Folding rotor blades on a spraying drone must swing by hand, yet stay where they are put. This part is the journal on which one blade turns, and it also sets how hard the blade is squeezed.

- A bolt with a 5 mm shoulder passes through it. The bolt's nut clamps it endwise between two flat metal faces.
- The blade's eye is 8.2 mm in bore and 6.6 mm thick, in glass-filled nylon.
- Stacked with the blade between the same faces: three washers of 0.5 mm, and two disc springs in series, 0.9 mm high when free. The wanted squeeze, 143 N, comes when each spring is pressed to 0.6 mm.
- Blade pull: 1,120 N at 4,800 rpm.
- Pesticide mist, no grease.
- Eight per aircraft, 8,000 a year.

The length does the real work. Blade, washers and pressed springs add up to 6.6 + 3 x 0.5 + 2 x 0.6 = 9.3 mm. Made to that length, the sleeve takes the nut's clamping force itself, and the springs keep their 143 N however hard the nut is tightened.

Outside it is 8 mm, which leaves 0.2 mm in the eye, and the 5 mm bore fits the bolt's shoulder. The blade's pull presses on the nylon with 1,120/(8 x 6.6) = 21 MPa. On the bare 5 mm bolt it would be 34 MPa.

Stainless 303 resists the spray and turns well. Bar of 8 mm is already smooth enough to run in the eye, so the outside needs no cut: the lathe only faces, chamfers, drills, reams and parts off. A 0.2 mm chamfer on one end helps the washers and springs over it.

The model, in OpenSCAD:

```openscad
// Blade sleeve. The nut clamps it between hub and plate.

$fn = 96;

BOLT_D = 5;
ROOT_T = 6.6;
WASHER_T = 0.5;
PIVOT_D = 8;
DISC_H = 0.6;
PIVOT_L = ROOT_T + 3 * WASHER_T + 2 * DISC_H;
CHAMFER = 0.2;
eps = 0.01;

module sleeve() {
    difference() {
        union() {
            cylinder(d = PIVOT_D, h = PIVOT_L - CHAMFER);
            translate([0, 0, PIVOT_L - CHAMFER])
                cylinder(d1 = PIVOT_D, d2 = PIVOT_D - 2 * CHAMFER, h = CHAMFER);
        }
        translate([0, 0, -eps])
            cylinder(d = BOLT_D, h = PIVOT_L + 2 * eps);
    }
}

sleeve();
```
